Three hundred times a year we need a small anchor for a door stay. The stay is a slotted strip that stops a cabinet door when it stands open. One end slides on a shoulder screw, and your piece holds that screw upright.

The screw has a 6 mm shoulder, 12 mm long, and an M5 thread below it with a lock nut. Its axis stands 14.5 mm behind the flat rear face of a steel door frame, 1.5 mm thick, to which your piece is welded. The frame is DC01. It ends in a free edge 3 mm above your piece's upper face, and is folded forward 22 mm below that face. The cabinet's floor frame, 3 mm S235, lies 66 mm below the same face, with its edge 1 mm in front of the door frame's rear face.

When somebody pushes the open door too far, the stay pulls level with 400 N, slanting 51° from square to the frame, 11 mm above your piece's upper face. It sits inside a dry cabinet and is painted together with it.

The anchor is a bent bracket, laser-cut from 3 mm S235: a tab for the screw, and a leg that runs down the frame's rear face and is welded to the door frame and to the floor frame's edge. A flat tab, welded to the frame by its edge, would save the fold, but the frame is too thin for it, as the sums below show.

The pull acts 12.5 mm above the tab's middle. Its 250 N square to the frame bend the tab with 250 × 12.5 = 3.1 N m, and its 310 N along the frame twist it with 310 × 12.5 = 3.9 N m. At 40 mm wide and 3 mm thick the section modulus is 40 × 3²/6 = 60 mm³, and the bending stress about 52 MPa. The twist adds a shear of 3900/(0.32 × 40 × 3²), about 34 MPa. Together they count as √(52² + 3 × 34²), about 79 MPa. S235 yields at 235.

The frame alone wouldn't hold a flat tab. The 250 N act 33 mm above the frame's fold and would bend its lip there with 8.3 N m. Even spread over 60 mm of lip, with 60 × 1.5²/6 = 22.5 mm³, that is about 370 MPa, and DC01 yields at 280 at most: the lip would bend and the screw lean. So the leg runs on past the frame's fold, to 68 mm below the upper face, and takes the 8.3 N m with its own 60 mm³, at about 140 MPa. The 310 N act 13 mm behind the leg's middle and twist it with 4.0 N m, a shear of about 35 MPa, which brings it to about 150 MPa. In 2 mm sheet the bending alone would be about 310 MPa, and the leg would stay bent.

The leg's foot, 45 mm below the frame's fold, pulls at the floor frame with 8300/45, about 180 N, which a short weld across the 1 mm gap holds easily. The foot ends 1 mm above the floor frame's underside, so that the weld needn't stand out below.

The hole is 5.3 mm. The M5 thread passes and the 6 mm shoulder can't, so the lock nut clamps the screw fast and the stay still slides. The tab ends 9 mm beyond the hole's centre, with its two free corners rounded to 6 mm for the hands of whoever works in the cabinet.

CAD program (CadQuery, mm):

```python
"""Frame lug. The hole's axis is x = y = 0; the leg's face on the door frame lies at y = -14.5, and the upper face at z = 3."""

import cadquery as cq

SHEET = 1.5
FRAME_DEPTH = 29
PIVOT = 10
STAY_FRAME = cq.Vector(176, 35)
LUG_W = 40
LUG_T = 3
LUG_LEG = 68  # from the upper face down to the floor frame's edge
LUG_BEND = 3  # inside radius of the fold
DOOR_PIVOT_HOLE = 5.3

FRAME_LUG = STAY_FRAME.y + PIVOT - SHEET - FRAME_DEPTH


def make_stay_lug(reach):
    outside = LUG_BEND + LUG_T
    return (
        cq.Workplane("YZ")
        .moveTo(9, LUG_T)
        .lineTo(9, 0)
        .lineTo(outside - reach, 0)
        .tangentArcPoint((-LUG_BEND, -LUG_BEND))  # inside of the fold
        .lineTo(LUG_T - reach, LUG_T - LUG_LEG)  # leg
        .lineTo(-reach, LUG_T - LUG_LEG)
        .lineTo(-reach, LUG_T - outside)
        .tangentArcPoint((outside, outside))  # outside of the fold
        .close()
        .extrude(LUG_W / 2, both=True)
        .edges("|Z and >Y")
        .fillet(6)
        .faces(">Z")
        .workplane(origin=(0, 0, 0))
        .hole(DOOR_PIVOT_HOLE)
    )


result = make_stay_lug(FRAME_LUG)
```
